Where a 25 kV cable enters a joint housing, a ring of space is left between the cable's insulation and the housing's bore. This part fills it and keeps 16.2 kV from creeping along either face. Datum: the lip of an earthed stress cone on the cable's axis, with minus toward the conductor's end.

- Cable insulation: 31 to 35 mm across.
- Housing bore: 53.4 mm, with a mouth widened to 57.4 mm.
- Live shield in the housing ends at -81 mm; the part must reach at least 15 mm past it.
- The stress cone is conductive rubber, 54.2 mm outside. Its hollow narrows from 52.2 mm at the lip to 29 mm at +15 mm, and must be filled without voids.
- Pushed on and in by hand with grease; flooded, -40 to +65 °C.
- 6,000 a year.

Both faces must stay squeezed through the whole temperature range, which calls for soft insulating rubber. The sleeve is EPDM, injected onto the stress cone round a mandrel, so the bond has no gap. The mould parts at the lip, which leaves both sealing faces seamless.

The bore is 29 mm, and the cable stretches it by 7 to 21%. Outside it is 54.2 mm, already 0.8 mm over the housing's bore. Rubber keeps its volume, so a cable swells it to between 55.3 and 57.6 mm and the fit tightens.

It reaches 100.2 mm from the lip, 19 mm past the shield's end, with 81 mm of squeezed face between live and earthed rubber. The last 7 mm taper to 48 mm across. Even on the thickest cable that end swells only to about 52 mm, so it starts easily in the mouth.

CAD program (build123d, mm):

```python
"""Adapter sleeve."""

from build123d import *

ADAPTER_BORES = {29: (31, 35), 33: (35, 38.5), 36.5: (38.5, 42), 40: (42, 45.2)}  # bore: insulation from, to
ADAPTER_BORE = min(ADAPTER_BORES)
SLEEVE_L, ADAPTER_R, NOSE_R, NOSE_L = 100.2, 27.1, 24, 7
STRESS_CONE_L, TAIL_L, TAIL_T, STEP_L, SCREEN_T = 61.7, 34.9, 3, 25.4, 1
FLARE_L, THROAT_ANGLE = 15, 5


def outline(*corners, plane=Plane.XZ):
    """A closed outline through corners (u, v) or (u, v, radius)."""
    with BuildSketch(plane) as shape:
        with BuildLine():
            Polyline(*[corner[:2] for corner in corners], close=True)
        make_face()
        for u, v, radius in (corner for corner in corners if len(corner) == 3):
            fillet(shape.vertices().sort_by_distance((u, v))[0], radius)
    return shape.sketch


def make_stress_cone(bore=ADAPTER_BORE):
    shoulder, step = STRESS_CONE_L - TAIL_L, STRESS_CONE_L - STEP_L
    screen = bore / 2 + SCREEN_T
    with BuildPart() as cone:  # the step butts on the cable screen's cut edge, which sets the adapter's place
        with BuildSketch(Plane.XZ) as section:
            with BuildLine():
                flare = TangentArc((bore / 2, FLARE_L), (ADAPTER_R - 1, 0), tangent=Vector(0, -1).rotate(Axis.Z, THROAT_ANGLE))
                Polyline(flare @ 1, (ADAPTER_R, 0), (ADAPTER_R, shoulder), (screen + TAIL_T + 1, shoulder), (screen + TAIL_T, STRESS_CONE_L),
                         (screen, STRESS_CONE_L), (screen, step), (bore / 2, step), flare @ 0)
            make_face()
            fillet(section.vertices().sort_by_distance((ADAPTER_R, shoulder))[0], 2)
        revolve()
    return cone.part


bore = ADAPTER_BORE

with BuildPart() as sleeve:  # swollen by its cable, the tapered nose still starts in the bell mouth
    revolve(outline((bore / 2, -SLEEVE_L), (NOSE_R, -SLEEVE_L, 1), (ADAPTER_R, NOSE_L - SLEEVE_L, 5), (ADAPTER_R, FLARE_L), (bore / 2, FLARE_L)))
    add(make_stress_cone(bore), mode=Mode.SUBTRACT)

result = sleeve.part
```
